The shaft takes drive from a small gearbox to a wheel: 250 rpm free, 0.08 N m at stall. Measure along its axis from the gearbox seam, with the wheel on the minus side.

The housing's outer faces are at ±9.4 mm and it has a bearing in each half, bored 0.15 mm over your journal; the inner wall on the plus side is at 8.2, and the bearing on the minus side starts at −1.5. A 14-tooth pinion drives you, module 0.5, 20°, shift +0.25, on an axis 11.25 mm away, from 4.65 to 8.05 mm. An idling gear will ride on you between −1.35 and 4.8 mm; its bore can follow your shape up to 5.8 mm diameter.

The wheel's socket fits, with 0.05 mm play, an end 5.4 mm round with flats 3.7 apart that narrows by 0.6° a side from −10.5. It covers −11 to −18.5, and four ribs in its last 4 mm bite 0.05 mm into the flats to hold the wheel. The wheel's middle is at −27.5 and may take 20 N sideways to the shaft. Greased inside. We build 4,000 gearboxes a year.

Gear and shaft are one acetal moulding, so no joint has to carry the torque. The centre distance gives 45 teeth in all, hence 31 here. They are 3 mm wide, because this mesh is the hardest worked: 0.08 N m / 7.75 mm is 10.3 N.

The mould parts at the gear's face. From there the long journal tapers from 5.7 to 5.4 mm toward the wheel, which is its draft. The idling gear runs on that taper. A 7.5 mm boss stands 0.1 mm proud of the gear and takes end thrust against the housing with 0.15 mm play. Toward the wheel, the gear's face stops on the idling gear, and that on the minus bearing's inner end, after 0.15 + 0.15 = 0.3 mm. The whole end play is thus 0.45 mm.

Bending governs the wheel end. 20 N at 17 mm from the start of the flats gives 340 N mm, about 34 MPa across the thin way; acetal yields near 60. A 2 mm bore from both ends keeps the section even, so it sinks less. The far end has the same flats, drives nothing, and takes the gates.

The part in CadQuery (millimetres):

```python
"""Output shaft."""

import math
import cadquery as cq

ROOM_HALF = 8.2
SHAFT_D, SHAFT_FLATS, SHAFT_L, FLAT_L, SHAFT_CORE_D = 5.4, 3.7, 37, 8, 2
SHAFT_BOSS_D, IDLER_SEAT_D, SHAFT_TAPER = 7.5, 5.7, 0.6
SHAFT_SHOULDER = SHAFT_L / 2 - FLAT_L
END_PLAY = 0.15
MODULE, PRESSURE_ANGLE, BACKLASH, ROOT_FILLET = 0.5, 20, 0.1, 0.15
OUTPUT_WHEEL = (31, -0.25, 1.2, 1.25)
OUTPUT_W = 3
OUTPUT_Z = 4.95


def flat_round(plane, radius, flats):
    """The section of a flatted shaft, its flats square to x."""
    x = flats / 2
    y = math.sqrt(radius**2 - x**2)
    return (
        plane.moveTo(x, -y)
        .lineTo(x, y)
        .threePointArc((0, radius), (-x, y))
        .lineTo(-x, -y)
        .threePointArc((0, -radius), (x, -y))
        .close()
    )


def involute(angle):
    return math.tan(angle) - angle


def half_tooth(gear, radius):
    """Half the angle that a tooth takes up at this radius."""
    teeth, shift, *_ = gear
    alpha = math.radians(PRESSURE_ANGLE)
    pitch_r = MODULE * teeth / 2
    thick = MODULE * (math.pi / 2 + 2 * shift * math.tan(alpha)) - BACKLASH / 2
    return thick / (2 * pitch_r) + involute(alpha) - involute(math.acos(min(pitch_r * math.cos(alpha) / radius, 1)))


def tip_radius(gear):
    teeth, shift, addendum, _ = gear
    return MODULE * (teeth / 2 + shift + addendum)


def polar(r, a):
    return cq.Vector(r * math.cos(a), r * math.sin(a), 0)


def gear_wire(gear):
    """An involute spur gear's section with rounded roots, with a tooth on +x."""
    teeth, shift, _, dedendum = gear
    root, tip = MODULE * (teeth / 2 + shift - dedendum), tip_radius(gear)
    base = MODULE * teeth / 2 * math.cos(math.radians(PRESSURE_ANGLE))
    radii = [base + (tip - base) * f for f in (0, 0.15, 0.4, 0.7, 1)]
    step, land, foot = 2 * math.pi / teeth, half_tooth(gear, tip), half_tooth(gear, base)
    heel = foot + ROOT_FILLET / (root + ROOT_FILLET)

    def flank(at, s):
        """One side of a tooth, from root to tip."""
        a = at + s * foot
        low = polar(root + ROOT_FILLET, a)
        return [
            cq.Edge.makeTangentArc(low, polar(-1, a), polar(root, at + s * heel)),
            cq.Edge.makeLine(low, polar(base, a)),
            cq.Edge.makeSpline([polar(r, at + s * half_tooth(gear, r)) for r in radii]),
        ]

    edges = []
    for k in range(teeth):
        at = step * k
        edges += flank(at, -1)
        edges.append(cq.Edge.makeThreePointArc(polar(tip, at - land), polar(tip, at), polar(tip, at + land)))
        edges += reversed(flank(at, 1))
        edges.append(
            cq.Edge.makeThreePointArc(
                polar(root, at + heel), polar(root, at + step / 2), polar(root, at + step - heel)
            )
        )
    return cq.Wire.assembleEdges(edges)


flatted_end = flat_round(
    cq.Workplane("XY").workplane(offset=SHAFT_SHOULDER), SHAFT_D / 2, SHAFT_FLATS
).extrude(FLAT_L, taper=SHAFT_TAPER)

wheel = (
    cq.Workplane("XY")
    .add(gear_wire(OUTPUT_WHEEL))
    .toPending()
    .extrude(OUTPUT_W)
    .translate((0, 0, OUTPUT_Z))
)

boss = (
    cq.Workplane("XY")
    .workplane(offset=OUTPUT_Z)
    .circle(SHAFT_BOSS_D / 2)
    .extrude(ROOM_HALF - END_PLAY - OUTPUT_Z)
)

core = (
    cq.Workplane("XZ")
    .polyline([(0, -SHAFT_L / 2), (SHAFT_CORE_D / 2, -SHAFT_L / 2), (SHAFT_CORE_D / 2 - 0.18, 0),
               (SHAFT_CORE_D / 2, SHAFT_L / 2), (0, SHAFT_L / 2)])
    .close()
    .revolve(360, (0, 0), (0, 1))
)

shaft = (
    cq.Workplane("XZ")
    .polyline([(0, -SHAFT_SHOULDER), (SHAFT_D / 2, -SHAFT_SHOULDER), (IDLER_SEAT_D / 2, OUTPUT_Z),
               (SHAFT_D / 2, OUTPUT_Z), (SHAFT_D / 2, SHAFT_SHOULDER), (0, SHAFT_SHOULDER)])
    .close()
    .revolve(360, (0, 0), (0, 1))
    .union(flatted_end)
    .union(flatted_end.mirror("XY"))
    .faces("<Z or >Z")
    .edges()
    .chamfer(0.3)
    .union(wheel)
    .union(boss)
    .cut(core)
)

result = shaft
```
